Solar panel leads end in standard 4 mm plugs. Wanted is the insulating body for the socket side. Datum is the shoulder on which the mate's front face stops; sizes in mm.

- The mate's mouth is 9.7 x 5 deep, its bore 8.1 to 23 deep, its pin 4.
- Its guard, 6 long, has two latch ways, 6.8 wide and 5.9 to 7.9 off the axis. Behind them are windows 6.5 long.
- An O-ring (7.5 bore, 1.3 cord) seals in the mouth.
- The socket's 8.4 flange seats 2.5 behind the datum. Its shank is 6 x 3.2. Its fingers, 5.2 across, spread to 5.4 and end 21.5 ahead.
- Further back: 5.7 cable, retaining collar behind the socket's flange, seal and keyed claw ring for a 9.6 bore, and an M15 x 1.5 nut from 11 to 30.5 behind.
- 16 A, 65 V DC, flame-retardant; 100 N cable pull.
- IP67 outdoors, -40 to 65 °C.
- 800,000 a year.

Barrel, seal step and latch must all sit true to one axis, so they are one moulding in flame-retardant PC, which is also springy enough for the latch.

The barrel is 8 mm across and 22.5 mm long, 0.5 mm short of the mate's bore. Inside it keeps 5.6 mm at the socket's mouth, so the fingers can spread to 5.4 mm. The tip closes to a 4.3 mm hole, which admits the pin but no finger. The O-ring lies in a 1.8 mm wide groove in a 9.2 mm step and is squeezed by at least 15%.

Two arms, 6 x 1 mm, carry 0.65 mm barbs. Passing the guard bends them by 0.55 mm, a strain of 1.5 x 1 x 0.55 / 6.2² = 2.1%, so their roots are rounded. At 100 N each arm takes 50 N, 0.88 mm off its middle: 8 MPa of tension and 44 MPa of bending. That is near PC's limit, so the latch's hold must be tested.

The part in build123d (millimetres):

```python
"""Female body. z runs from the gland nut's back toward the mate; the shoulder, the brief's datum, lies at z = 30.5."""

from collections import namedtuple
from math import radians, tan
from build123d import *

DRAFT = 1.5
BORE_DRAFT = 0.6
Contact = namedtuple("Contact", "d length shank flange crimp crimp_bore pin mouth relief depth", defaults=(0, 0, 0, 0))
PV_BODY = 18.8
SEAM = 0.4
NOOK = 0.4
LONG_NUT = 19.5
PIN_D = 4
GUARD_D = 18.2
GUARD_LENGTH = 6
SHOULDER, BARREL_D, BARREL_LENGTH, STEP_D, STEP_LENGTH = 30.5, 8, 22.5, 9.2, 4.5
FEMALE_LENGTH = SHOULDER + BARREL_LENGTH
BARREL_TAPER = 0.1
SHOULDER_HIGH, TIP_HOLE = 11, 4.3
ARM_IN = 6.8
ARM_THICK = 1
ARM_WIDTH = 6
ARM_LENGTH = 12.3
BARB = 0.65
ARM_PLAY = 0.1
ARM_OUT = ARM_IN + ARM_THICK
SHOULDER_WIDE = 2 * (ARM_OUT + BARB)
RING_BORE = 7.5
RING_GROOVE = 1.8
PV_THREAD = 15
PV_BORE = 9.6
NUT_BACK = 2
CLAW_END = 6
SEAL_END = 10
PV_SPIGOT = NUT_BACK + SEAM
KEY_SPAN = 10.6
KEY_WIDTH = 1.5
FEMALE_SEAT = 28
SHANK_LENGTH = 3.2
PIN = Contact(d=PIN_D, length=15, shank=4.4, flange=8.4, crimp=4.2, crimp_bore=2.8)
SOCKET = Contact(d=5.2, length=24, shank=6, flange=PIN.flange, crimp=4.2, crimp_bore=2.8, pin=PIN_D, mouth=3.8, relief=10.5, depth=11.3)
FINGER_ROOM = 5.6  # the barrel's bore at the socket's mouth, which the pin spreads to 5.4
FIT = 0.2
PRESS = 0.035  # of the plain shank; its knurl stands 0.1 prouder and is not drawn
STANDING = (Align.CENTER, Align.CENTER, Align.MIN)


def lean(length, angle=DRAFT):
    return length * tan(radians(angle))


def taper(length, angle=BORE_DRAFT):
    """What a drafted diameter gains over that length."""
    return 2 * lean(length, angle)


def rounded(*corners):
    """A polygon; a corner's third number is its radius."""
    with BuildSketch() as outline:
        Polygon(*[corner[:2] for corner in corners], align=None)
        for u, v, *radius in corners:
            if any(radius):
                fillet(outline.vertices().sort_by_distance((u, v, 0))[0], *radius)
    return outline.sketch


def turned(*profile):
    """A body of revolution about z, from corners (diameter, z) or (diameter, z, radius)."""
    with BuildPart() as body:
        with BuildSketch(Plane.XZ):
            add(rounded(*[(d / 2, *rest) for d, *rest in profile]))
        revolve(axis=Axis.Z)
    return body.part


def gland_bore(seat):
    """The room for claw ring, seal and collar, up to the contact's seat, with keyways for the claw ring."""
    with BuildPart() as bore:
        add(turned((0, 0), (PV_BORE + taper(SEAL_END), 0), (PV_BORE - taper(seat - SEAL_END), seat), (0, seat)))
        fillet(bore.faces().sort_by(Axis.Z)[-1].edges(), 0.6)
        Box(KEY_WIDTH + FIT, KEY_SPAN + FIT, CLAW_END + FIT, align=STANDING)
    return bore.part


def flanks(width, start, end):
    """What a body lacks at its two sides; the flats lean in from the parting line."""
    with BuildPart() as sides:
        with BuildSketch(Plane.XY.offset(start)):
            edge = width / 2 - lean(PV_BODY / 2)
            Polygon((width / 2, 0), (edge, -PV_BODY / 2), (PV_BODY, -PV_BODY / 2), (PV_BODY, PV_BODY / 2), (edge, PV_BODY / 2), align=None)
            mirror(about=Plane.YZ)
        extrude(amount=end - start)
    return sides.part


start, step = LONG_NUT + SEAM, SHOULDER + STEP_LENGTH
groove, root = SHOULDER + (STEP_LENGTH - RING_GROOVE) / 2, SHOULDER - lean(SHOULDER_HIGH / 2, BORE_DRAFT)
catch, tip, lip = SHOULDER + GUARD_LENGTH + FIT, SHOULDER + ARM_LENGTH, FEMALE_SEAT + SOCKET.length + FIT
with BuildPart() as body:
    # A cone that flattens toward the shoulder
    add(turned((0, start), (PV_BODY, start), (PV_BODY, start + 1.5), (GUARD_D, SHOULDER), (0, SHOULDER)))
    add(flanks(SHOULDER_WIDE, start, SHOULDER), mode=Mode.SUBTRACT)
    with BuildSketch(Plane.YZ):
        with BuildLine():
            flank = RadiusArc((PV_BODY / 2 + FIT, start + 1), (SHOULDER_HIGH / 2, root), 16)
            Polyline(flank @ 1, (0, SHOULDER), (0, step), (PV_BODY / 2 + FIT, step), flank @ 0)
        make_face()
        mirror(about=Plane.YZ)
    extrude(amount=PV_BODY, both=True, mode=Mode.SUBTRACT)
    # Threaded spigot, step with its O-ring groove, and barrel
    add(turned((0, PV_SPIGOT), (PV_THREAD, PV_SPIGOT), (PV_THREAD, start), (STEP_D, start), (STEP_D, groove),
               (RING_BORE, groove, NOOK), (RING_BORE, groove + RING_GROOVE, NOOK), (STEP_D, groove + RING_GROOVE), (STEP_D, step),
               (BARREL_D, step, NOOK), (BARREL_D - BARREL_TAPER, FEMALE_LENGTH - 1), (BARREL_D - 1, FEMALE_LENGTH), (0, FEMALE_LENGTH)))
    # Latch arms, blended where they bend most
    with BuildSketch(Plane.XZ):
        Polygon((ARM_IN, root), (ARM_OUT, root), (ARM_OUT, catch), (ARM_OUT + BARB, catch),
                (ARM_OUT + BARB, catch + 2), (ARM_OUT - ARM_PLAY, tip), (ARM_IN + 0.3, tip), (ARM_IN, catch), align=None)
        mirror(about=Plane.YZ)
    extrude(amount=ARM_WIDTH / 2, both=True)
    for face, radius in ((ARM_IN, NOOK), (ARM_OUT, FIT)):
        feet = body.edges().filter_by_position(Axis.Z, root, SHOULDER)
        fillet([edge for edge in feet if round(abs(edge.center().X), 3) == face], radius)
    add(gland_bore(FEMALE_SEAT), mode=Mode.SUBTRACT)
    seat = SOCKET.shank - PRESS
    add(turned((0, FEMALE_SEAT), (seat, FEMALE_SEAT), (seat, FEMALE_SEAT + SHANK_LENGTH), (FINGER_ROOM, lip),
               (TIP_HOLE, lip), (TIP_HOLE + 0.5, FEMALE_LENGTH), (0, FEMALE_LENGTH)), mode=Mode.SUBTRACT)

result = body.part
```
